- Where it goes: across the foot of the opening in a rail cart's front end, below a control drawer.
- It joins two upright steel posts. Their facing sides are 690 mm apart and reach 50 mm inward from the post's front face. The posts run from 78 to 517 mm above the ground datum. Their tops are welded to the frame's end channel.
- The drawer's slides need that 690 mm kept over the posts' height.
- Room: the drawer's side supports begin 190 mm above the datum, and the cart's skirt ends at 75 mm.
- Load: a boot or a knock, 1 kN at mid-length, from above or from the front.
- The cart works indoors in dust. One is fitted per cart, 40 a year.

Cut to 690 mm, the sill sets the distance between the posts' feet as it is welded in, and keeps it there. At their tops the end channel holds it.

A flat strip, 80 x 5, would close the gap as well. But a 1 kN knock from the front puts 0.17 kN m on its 333 mm³, over 500 MPa, and it would stay bent. A rolled channel, 80 x 43, has a 5 mm web and tapered flanges of about 8 mm. Even with flanges of 5 mm, as the program draws them, it has about 4,550 mm³ in that direction and sees 38 MPa. From above it is stiffer still.

So the part is one saw cut at each end of stock S235 channel, with no holes, painted with the frame. The flat web faces outward, and the 43 mm flanges point inward and stay within the posts' 50 mm. At 80 mm high it fits between skirt edge and drawer supports with room to spare.

The part in CadQuery (millimetres):

```python
"""Sill. x is up, y runs inward from the web's outer face, which is flush with the posts' front, and z runs along the length.
The origin is at mid-length and mid-height, 135 mm above the ground datum.
The flanges are drawn as thick as the web; their rolled taper and fillets are left out."""

import cadquery as cq

OPENING = 345
SILL_H = 80
SILL_W = 43
SILL_T = 5


def channel(h, w, t):
    return cq.Workplane("XY").polyline(
        [(-h / 2, 0), (h / 2, 0), (h / 2, w), (h / 2 - t, w), (h / 2 - t, t), (t - h / 2, t), (t - h / 2, w), (-h / 2, w)]
    ).close()


result = channel(SILL_H, SILL_W, SILL_T).extrude(OPENING, both=True)
```
